- Keeps one propeller of a 58 g quadcopter off flat walls that come from anywhere within 45° of the arm's outward direction.
- Datum: rotor axis and floor; x runs outwards along the arm.
- Blade circle: radius 37.3 mm, lowest edge 25 mm up. Stand at least 6 mm beyond it in plan and stay below it.
- Under the arm hang a motor cup (x = -6.75, 9.7 mm across at a height of 13.5 mm), a wire channel (x = -10.3, 4.5 mm across) and a bearing tower (x = 0, 5.9 mm across), joined by a 3 mm web. All taper downwards.
- Two flat seats face down at a height of 13.5 mm, with holes for 1.4 mm screws at x = -15.5 and x = 4.7.
- The owner must be able to replace it from below.
- It lies in the propeller's wash, so it should block little air.
- 120,000 a year.

Repeated knocks call for a material that bends before it breaks, so this is moulded PP. A collar 3 mm high slips up round cup, channel and tower, and an ear at each end takes a screw. The cup's hole is 10 mm, which clears the taper by 0.1 mm at the top.

Two spokes leave the collar 88° apart and meet an arc-shaped rim. The rim's outer edge lies 45.4 mm from the rotor axis along the arm, 8 mm beyond the blades. Spokes and rim are 3 mm wide and 2.2 mm deep, so they shade little of the wash. The rim's middle rises to 16.6 mm, well under the blades.

The spokes bend most at the collar. A keel 2.6 mm wide deepens them there to about 2.9 mm and fades out about halfway along. The force at which the rim yields remains to be tested.

The part in FreeCAD (millimetres):

```python
"""Guard."""

import math
import FreeCAD as App
import Part
from FreeCAD import Vector

PLAY = 0.2
CLEAR = 1.6
BOSS_D = 3.2
ARM_SCREW_X = -15.5
POD_SCREW_X = 4.7
MODULE = 0.3
PINION_TEETH = 11
GEAR_TEETH = 34
CENTRES = MODULE * (PINION_TEETH + GEAR_TEETH) / 2
CUP_D = 9.2
CHANNEL_X = -10.3
CHANNEL_D = 4
TOWER_D = 5.7
TOWER_WEB = 3
GUARD_CENTRE, GUARD_ANGLE, GUARD_W, GUARD_CORNER = -4.7, 44, 3, 3.7                 # where the spokes aim, half their spread
GUARD_T, GUARD_EDGE, GUARD_BEND, KEEL_W, KEEL_END = 2.2, 0.55, 20, 2.6, 39
GUARD_RISE = [(2.2, 12.3), (11, 12.3), (41, 16.6), (48.6, 16.6)]                    # middle line of a spoke, out to the rim's: radius, height; the rim runs below the blades
COLLAR_Z, COLLAR_TOP, COLLAR_PLAY = 10.5, 13.5, 0.4
COLLAR_FRONT, EAR_R = 5.4, 2.2


def both_sides(half):
    return half + [(x, -y) for x, y in half[::-1]]


def teardrop(r, tip, tip_r):
    """A face round two circles: r at the origin and tip_r at -tip on X."""
    c = (tip_r - r) / tip
    s = math.sqrt(1 - c * c)
    a, b, b2, a2 = [Vector(x, y, 0) for x, y in both_sides([(r * c, r * s), (tip_r * c - tip, tip_r * s)])]
    edges = [
        Part.Arc(a2, Vector(r, 0, 0), a),
        Part.LineSegment(a, b),
        Part.Arc(b, Vector(-tip - tip_r, 0, 0), b2),
        Part.LineSegment(b2, a2),
    ]
    return Part.Face(Part.Wire([e.toShape() for e in edges]))


def rounding(a, b, c, radius):
    """Start, middle and end of the arc that rounds the corner b between a and c."""
    u = (a - b).normalize()
    v = (c - b).normalize()
    half = u.getAngle(v) / 2
    inward = (u + v).normalize()
    reach = radius / math.tan(half)
    return b + u * reach, b + inward * (radius / math.sin(half) - radius), b + v * reach


def rounded_rectangle(width, height, radius):
    """A wire in the YZ plane, centred on the origin."""
    y, z = width / 2, height / 2
    corners = [Vector(0, -y, -z), Vector(0, y, -z), Vector(0, y, z), Vector(0, -y, z)]
    arcs = [rounding(corners[i - 1], corners[i], corners[(i + 1) % 4], radius) for i in range(4)]
    edges = []
    for i in range(4):
        edges.append(Part.LineSegment(arcs[i - 1][2], arcs[i][0]).toShape())
        edges.append(Part.Arc(*arcs[i]).toShape())
    return Part.Wire(edges)


def make_guard():
    rim, high = GUARD_RISE[-1]
    polar = lambda r, angle, z: Vector(GUARD_CENTRE + r * math.cos(angle), r * math.sin(angle), z)
    spoke = math.radians(GUARD_ANGLE)
    turn = math.asin(GUARD_CORNER / (rim - GUARD_CORNER))

    # a spoke, its corner, and half of the rim
    points = [polar(r, spoke, z) for r, z in GUARD_RISE[:-1]]
    points.append(polar((rim - GUARD_CORNER) * math.cos(turn), spoke, high))
    low_bend = rounding(*points[:3], GUARD_BEND)
    high_bend = rounding(*points[1:], GUARD_BEND)
    middle = spoke + (math.pi / 2 - turn) / 2
    corner = polar(rim - GUARD_CORNER, spoke - turn, high) + Vector(math.cos(middle), math.sin(middle), 0) * GUARD_CORNER
    rim_start = polar(rim, spoke - turn, high)
    path = Part.Wire([e.toShape() for e in (
        Part.LineSegment(points[0], low_bend[0]),
        Part.Arc(*low_bend),
        Part.LineSegment(low_bend[2], high_bend[0]),
        Part.Arc(*high_bend),
        Part.LineSegment(high_bend[2], points[3]),
        Part.Arc(points[3], corner, rim_start),
        Part.Arc(rim_start, polar(rim, (spoke - turn) / 2, high), polar(rim, 0, high)),
    )])
    profile = rounded_rectangle(GUARD_W, GUARD_T, GUARD_EDGE)
    profile.Placement = App.Placement(points[0], App.Rotation(Vector(0, 0, 1), GUARD_ANGLE))
    half = path.makePipeShell([profile], True, False)

    # a keel under the spoke
    (r0, _), (r1, z1), (r2, z2), _ = GUARD_RISE
    keel_tip = (KEEL_END, z1 + (z2 - z1) * (KEEL_END - r1) / (r2 - r1) - 0.5)
    outline = [(r0, COLLAR_Z), (r1, COLLAR_Z), keel_tip, (r1, z1), (r0, z1), (r0, COLLAR_Z)]
    keel = Part.Face(Part.makePolygon([polar(r, spoke, z) for r, z in outline]))
    across = Vector(math.sin(spoke), -math.cos(spoke), 0) * KEEL_W
    half = half.fuse(keel.translated(across * -0.5).extrude(across)).removeSplitter()
    guard = half.fuse(half.mirror(Vector(0, 0, 0), Vector(0, 1, 0))).removeSplitter()

    # collar round cup and tower, with an ear for a screw at each end
    height = COLLAR_TOP - COLLAR_Z
    up = Vector(0, 0, height)
    collar = [
        teardrop(COLLAR_FRONT, CENTRES, CUP_D / 2 + 1.3),
        teardrop(COLLAR_FRONT - PLAY, POD_SCREW_X, EAR_R).rotated(Vector(0, 0, 0), Vector(0, 0, 1), 180),
        teardrop(CHANNEL_D / 2 + 1.3, CHANNEL_X - ARM_SCREW_X, BOSS_D / 2 + 0.3).translated(Vector(CHANNEL_X, 0, 0)),
    ]
    collar = [face.translated(Vector(0, 0, COLLAR_Z)).extrude(up) for face in collar]
    collar = collar[0].multiFuse(collar[1:]).removeSplitter()
    guard = guard.fuse(collar).removeSplitter()

    holes = [teardrop(TOWER_D / 2 + PLAY, CENTRES, TOWER_WEB / 2 + 0.8).translated(Vector(0, 0, COLLAR_Z)).extrude(up)]
    for x, d in ((-CENTRES, CUP_D + 2 * COLLAR_PLAY), (CHANNEL_X, CHANNEL_D + 2 * COLLAR_PLAY), (ARM_SCREW_X, CLEAR), (POD_SCREW_X, CLEAR)):
        holes.append(Part.makeCylinder(d / 2, height, Vector(x, 0, COLLAR_Z)))
    holes = holes[0].multiFuse(holes[1:]).removeSplitter()
    return guard.cut(holes).removeSplitter()


result = make_guard()
Part.show(result)
```
